Please design the top of the robot's base. It closes the base, steadies the column that rises through it and carries the pedestal's feet. Datum is the column's centre, x rearward; all in mm.

- Column: 40 long, 80 wide. Its two brackets take M6 screws at (0, ±62).
- Supports below: M5 threads at x = -106, -92, 44 and 214, y = ±148, and at (400, 0).
- Pedestal feet: M4 screws from above at (50, ±100) and (149.5, ±109).
- Cable loom: grommet for a 20 mm hole at (38, -52).
- Stop button and main switch: notched 22 mm units at (322, 20) and (368, 20).
- Covers' outer faces: x = -140 in front, y = ±160 back to x = 225, then tapering to ±63 at x = 412.

A 50 N push at the shoulders, 1,167 above the column's foot, is held here, 102 above that foot. Dry use, 12 a year.

The push arrives here multiplied: 50 × 1,167/102 = 572 N, in the plane of the plate. A flat plate is at its stiffest that way. Each bracket screw takes half and passes it on through its clinch nut, whose shank sits 0.9 mm deep in an 8.7 mm hole: 286 / (8.7 × 0.9) = 37 MPa of bearing pressure is low.

I laser-cut it from 4 mm 6061-T6. That thickness gives the pedestal's M4 screws nearly six turns of thread, tapped straight into the plate. The brackets' M6 screws take more load, so they get clinch nuts in 8.7 mm holes.

The column's opening has 0.75 mm of play all round, so the deck drops over the column and the brackets alone locate it. Nine 5.5 mm holes take the screws into the supports. The outline follows the covers' outer faces, with corners rounded to 14 mm in front and 6 mm behind. Black paint finishes the visible top.

The part in CadQuery (millimetres):

```python
"""Deck. x and y start at the column's centre, z at the ground: the column's foot is at z = 113, the deck's top at 215."""

import cadquery as cq

CLEAR = {2.5: 2.9, 3: 3.4, 4: 4.5, 5: 5.5, 6: 6.6, 8: 9}
CLINCH = {4: (5.4, 7.9, 2), 6: (8.7, 11, 4)}
PANEL_HOLE, PANEL_NOTCH = 22.4, (3.2, 13)  # IEC 60947-5-1, 22 mm panel units; the notch's width and reach
BUSHES = {"Large bush": (20, 8, 23), "Small bush": (16, 6, 19), "Shaft bush": (12, 7, 15)}  # slit, so that they go on after the plugs are through: hole, length, collar
DECK, DECK_T = 215, 4
SKIN = 2
NOSE, FLANK, TAPER, TAIL, TAIL_HALF = -138, 158, 225, 410, 62  # plan, inside the skin
NOSE_R = 12
BAR = 20
POST_Y = FLANK - BAR / 2
CORNER_POST_X, CORNER_SCREW, POST_X = NOSE + NOSE_R + BAR, 14, (44, 214)
TAIL_POST_X = TAIL - BAR / 2
POST_FEET = [(x, s * POST_Y) for x in (CORNER_POST_X, *POST_X) for s in (-1, 1)] + [(TAIL_POST_X, 0)]
STOP_AT = (322, 20)
ISOLATOR_AT = (368, 20)
LOOM_AT = (38, -52)
LOOM_HOLE = BUSHES["Large bush"][0]
COLUMN_X = 20
COLUMN_Y = 40
GUSSET_HOLE = 22
PED_KNEE, PED_KNEE_BACK = (-113, 81, 538), (62, 95, 563)
PED_SOLE = DECK + 0.5
PED_FOOT = (-5, 114, PED_SOLE)
PED_HEEL = (192, PED_SOLE)
FOOT_SCREW_X = 98


def mirrored(p):
    return (p[0], -p[1], *p[2:])


def both_halves(corners):
    """An outline that is symmetric about its first axis, from one half of it."""
    return [*corners, *map(mirrored, reversed(corners))]


def on_facet(facet, x, z):
    """The point of a facet at x and z."""
    a, b, c = (cq.Vector(*p) for p in facet)
    n = (b - a).cross(c - a)
    return (x, a.y - (n.x * (x - a.x) + n.z * (z - a.z)) / n.y, z)


def base_plan(out):
    return both_halves([(NOSE - out, FLANK + out), (TAPER + out / 4, FLANK + out), (TAIL + out, TAIL_HALF + 0.6 * out)])


CALF = (PED_KNEE, PED_KNEE_BACK, PED_FOOT)
DECK_SCREWS = POST_FEET[:-1] + [(CORNER_POST_X + CORNER_SCREW, s * POST_Y) for s in (-1, 1)]
GUSSET_FEET = [(0, s * (COLUMN_Y + GUSSET_HOLE)) for s in (-1, 1)]
PANEL_UNITS = [STOP_AT, ISOLATOR_AT]


def cleat_frame(s):
    """Midway along the outer edge of one of the pedestal's feet: x along the foot, y outward."""
    x, y, z = on_facet(CALF, FOOT_SCREW_X, DECK)
    run = cq.Vector(*on_facet(CALF, *PED_HEEL)) - cq.Vector(*PED_FOOT)
    return cq.Plane(origin=(x, s * y, z), xDir=(s * run.x, run.y, 0), normal=(0, 0, 1))


CLEAT_FEET = [(x, -19) for x in (-50, 50)]


def make_deck():
    cleats = [cleat_frame(s).toWorldCoords((x, y, 0)).toTuple()[:2] for s in (-1, 1) for x, y in CLEAT_FEET]
    column = cq.Sketch().rect(2 * COLUMN_X + 1.5, 2 * COLUMN_Y + 1.5).vertices().fillet(1)
    width, reach = PANEL_NOTCH

    plate = (
        cq.Workplane("XY", origin=(0, 0, DECK - DECK_T))
        .polyline(base_plan(SKIN))
        .close()
        .extrude(DECK_T)
        .edges("|Z").edges("not <X").fillet(6)
        .edges("|Z").edges("<X").fillet(NOSE_R + SKIN)
    )
    return (
        plate.faces(">Z").workplane(origin=(0, 0, DECK))
        .placeSketch(column).cutThruAll()
        .pushPoints(DECK_SCREWS + POST_FEET[-1:]).hole(CLEAR[5])
        .pushPoints([LOOM_AT]).hole(LOOM_HOLE)
        .pushPoints(GUSSET_FEET).hole(CLINCH[6][0])
        .pushPoints(cleats).hole(4)
        .pushPoints(PANEL_UNITS).hole(PANEL_HOLE)
        .pushPoints([(x + reach / 2, y) for x, y in PANEL_UNITS]).rect(reach, width).cutThruAll()
    )


result = make_deck()
```
